- Covers one side of a dust-proof linear axis, from the side wall to the central slot. 400 a year.
- Datum: the axis's centreline (y) and base face (z). The cover fits between end blocks 790 mm apart.
- The wall below is 3 mm thick, y 57 to 60, top at z 51. A tongue on it, y 57 to 58.5, rises to z 53.5.
- Each end block sends an M5 screw in at y 50, z 54, reaching 10.5 mm.
- A moving slide fills y up to 55.5 below z 49, up to 44.5 below z 57, and up to 30.5 above that.
- A steel strip, 72 mm wide, lies centrally at z 62. A magnetic band, 3 × 1.5 mm, must hold each edge.
- Switches for a standard 4 mm C-slot must be fitted from outside, near a magnet at y 51, z 49.
- Metal dust outside. Load: the strip's pull, and up to 1 kN lengthwise through each end screw.

Every feature runs the full length, so one extruded 6063-T6 section, cut to 790 mm, provides them all. Only the M5 threads, 12 mm deep, are added at the ends.

A fork drops over the wall's tongue with 0.2 mm play and locates the cover sideways, so no screws are needed along its length. The 3 mm lip reaches in to y 31.5, 1 mm clear of the slide's neck, and the strip overlaps it by 4.5 mm. A groove 3.2 mm wide and 1.5 mm deep sets the magnetic band flush at y 34.3, just inside the strip's edge.

The screw port has a 4.2 mm core, the tapping size for M5. A 2.1 mm slit opens it downward, so the die needs no enclosed core. The C-slot opens to the side at z 57. The thick part around the port ends at y 45.5 and z 50, 1 mm from the slide each way.

CAD program (CadQuery, mm):

```python
"""Top cover X."""

import cadquery as cq

TAP_DRILL = {3: 2.5, 4: 3.3, 5: 4.2, 6: 5}
LENGTH = 790
WIDTH, HEIGHT = 120, 62
WALL, WALL_TOP = 3, 51
TONGUE, TONGUE_TOP = 1.5, 53.5
SLOT_Y, LIP = 31.5, 3
COVER_PLAY, COVER_BOTTOM = 0.2, 50  # fork over the wall's tongue
PORT_Y, PORT_Z, PORT_D, PORT_SLIT = 50, 54, 9, 2.1
C_SLOT_Y, C_SLOT_Z, C_SLOT_D, C_SLOT_MOUTH = 57.4, 57, 4.2, 3  # the standard 4 mm C-slot for magnetic switches, open to the side
BAND_Y, BAND_W, BAND_T = 34.3, 3, 1.5
BLOCK_THREAD = 12

side, inside, boss = WIDTH / 2, WIDTH / 2 - WALL, PORT_Y - PORT_D / 2
fork_in, fork_out, fork_top = inside - COVER_PLAY, inside + TONGUE + COVER_PLAY, TONGUE_TOP + COVER_PLAY

cover = (
    cq.Workplane("YZ", origin=(-LENGTH / 2, 0, 0))
    .polyline([(SLOT_Y, HEIGHT), (SLOT_Y, HEIGHT - LIP), (boss, HEIGHT - LIP), (boss, COVER_BOTTOM), (fork_in, COVER_BOTTOM), (fork_in, fork_top),
               (fork_out, fork_top), (fork_out, WALL_TOP), (side, WALL_TOP), (side, HEIGHT)])
    .close()
    .extrude(LENGTH)
    .edges("|X and >Y and >Z").fillet(1.5)
    .edges(cq.selectors.BoxSelector((-1, boss - 0.1, 0), (1, boss + 0.1, HEIGHT))).fillet(2)
    .moveTo(BAND_Y, HEIGHT).rect(BAND_W + 0.2, 2 * BAND_T).cutBlind(LENGTH)
    # open screw port at the core size of M5
    .moveTo(PORT_Y, PORT_Z).circle(TAP_DRILL[5] / 2).cutBlind(LENGTH)
    .moveTo(PORT_Y, PORT_Z - PORT_D / 2).rect(PORT_SLIT, PORT_D).cutBlind(LENGTH)
    .moveTo(C_SLOT_Y, C_SLOT_Z).circle(C_SLOT_D / 2).cutBlind(LENGTH)
    .moveTo(C_SLOT_Y + C_SLOT_D / 2, C_SLOT_Z).rect(C_SLOT_D, C_SLOT_MOUTH).cutBlind(LENGTH)
)

for way in (-1, 1):
    thread = cq.Workplane("YZ", origin=(way * LENGTH / 2, PORT_Y, PORT_Z)).circle(5 / 2).extrude(-way * BLOCK_THREAD)
    cover = cover.cut(thread)

result = cover
```
